- The table of a linear axis, between its steel carriage and the user's tooling plate. Datum: carriage centre; z from the bed.
- Carriage: 53 long; top at z = 32, 41 wide; from z = 25 down, 43 wide. Four M5 threads, 8 deep, at x, y = ±15.
- Tooling plate: four M5 screws on 30 (along) x 74 (across).
- The plate must pass over end housings 43.5 high. A thin, flat cover strip up to 60 wide may lie on them and run through, beneath the plate.
- Rail below: 60 wide, top at z = 21.
- Loads on top: 300 N down; 540 N along in normal use, about 3.3 kN in a crash.
- Room: 95 wide, z = 52.
- Light, as it is moved at every stroke.
- 1,200 a year.

The strip sets the shape. Two ledges, 10 wide, carry the tooling at z = 47, 3.5 above the housings. Between them a deck at z = 42, 66 wide, lets the strip through with 1.5 beneath it.

The carriage screws sink into the deck in counterbores 6 deep. That leaves 4 mm under the head, so an M5 x 10 engages 6 in the steel. A crash load on top acts 15 above the joint and adds 3,300 x 15 / 30 / 2 = 825 N to a screw, which an M5 can take.

A register 0.5 deep and 41.2 wide squares the saddle on the carriage when it is refitted. Skirts reach down to z = 22 on both sides, 1 mm above the rail, and shield the channel beside the carriage. They stand 44 apart, 0.5 clear of the carriage on each side.

The tooling threads are 10 deep, two diameters, because they are in aluminium. 6061-T6 bar is milled in two set-ups and anodised black.

The part in FreeCAD (millimetres):

```python
"""Saddle."""

import math
import FreeCAD as App
import Part
from FreeCAD import Vector

M2_5, M3, M4, M5 = 2.5, 3, 4, 5
PITCH = {M2_5: 0.45, M3: 0.5, M4: 0.7, M5: 0.8}
CLEARANCE = {M2_5: 2.9, M3: 3.4, M5: 5.5}
BLOCK_L = 53
BLOCK_TOP_W = 41  # the carriage's top, which the register fits over
BLOCK_TOP = 32
MOUNT_PITCH = 30
SADDLE_W, SADDLE_BOTTOM, SADDLE_DECK, SADDLE_TOP = 86, 22, 42, 47
LEDGE_W, LEDGE_ROOT_R, SKIRT_GAP = 10, 0.76, 44
REGISTER_DEPTH, REGISTER_PLAY = 0.5, 0.2
LOAD_ROWS, LOAD_DEPTH = 74, 10  # four M5 for the load on 30 x 74
SADDLE_BORE_D, SADDLE_BORE_DEPTH = 10, 6


def drill_depth(size, depth):
    """How deep the tap drill goes for a blind thread."""
    return depth + 2.5 * PITCH[size]


def Turned(*corners):
    """A solid of revolution about z from its (radius, z) corners."""
    points = [Vector(r, 0, z) for r, z in corners]
    outline = Part.Face(Part.makePolygon(points + points[:1]))
    return outline.revolve(Vector(0, 0, 0), Vector(0, 0, 1), 360)


def DrilledHole(d, depth):
    """A blind hole that ends in the drill's point."""
    return Turned((0, 0), (d / 2, 0), (d / 2, -depth), (0, -depth - d / 2 / math.tan(math.radians(59))))


def TappedHole(size, depth):
    drilled = DrilledHole(size - PITCH[size], drill_depth(size, depth))
    return drilled.fuse(Turned((0, 0), (size / 2, 0), (size / 2, -depth), (0, -depth)))


under = BLOCK_TOP - REGISTER_DEPTH
register, ledge = (BLOCK_TOP_W + REGISTER_PLAY) / 2, SADDLE_W / 2 - LEDGE_W

section = [(0, BLOCK_TOP), (register, BLOCK_TOP), (register, under), (SKIRT_GAP / 2, under), (SKIRT_GAP / 2, SADDLE_BOTTOM), (SADDLE_W / 2, SADDLE_BOTTOM),
           (SADDLE_W / 2, SADDLE_TOP), (ledge, SADDLE_TOP), (ledge, SADDLE_DECK), (0, SADDLE_DECK), (0, BLOCK_TOP)]
profile = Part.Face(Part.makePolygon([Vector(-BLOCK_L / 2, y, z) for y, z in section]))
half = profile.extrude(Vector(BLOCK_L, 0, 0))
root = [e for e in half.Edges if e.CenterOfMass.distanceToPoint(Vector(0, ledge, SADDLE_DECK)) < 1e-4]
half = half.makeFillet(LEDGE_ROOT_R, root)
saddle = half.fuse(half.mirror(Vector(0, 0, 0), Vector(0, 1, 0))).removeSplitter()

holes = []
for i in (-1, 1):
    for j in (-1, 1):
        x, y = i * MOUNT_PITCH / 2, j * MOUNT_PITCH / 2
        holes.append(Part.makeCylinder(CLEARANCE[M5] / 2, SADDLE_DECK - SADDLE_BOTTOM, Vector(x, y, SADDLE_BOTTOM)))
        holes.append(Part.makeCylinder(SADDLE_BORE_D / 2, SADDLE_BORE_DEPTH, Vector(x, y, SADDLE_DECK - SADDLE_BORE_DEPTH)))
        holes.append(TappedHole(M5, LOAD_DEPTH).translated(Vector(x, j * LOAD_ROWS / 2, SADDLE_TOP)))
for hole in holes:
    saddle = saddle.cut(hole)

result = saddle.removeSplitter()
Part.show(result)
```
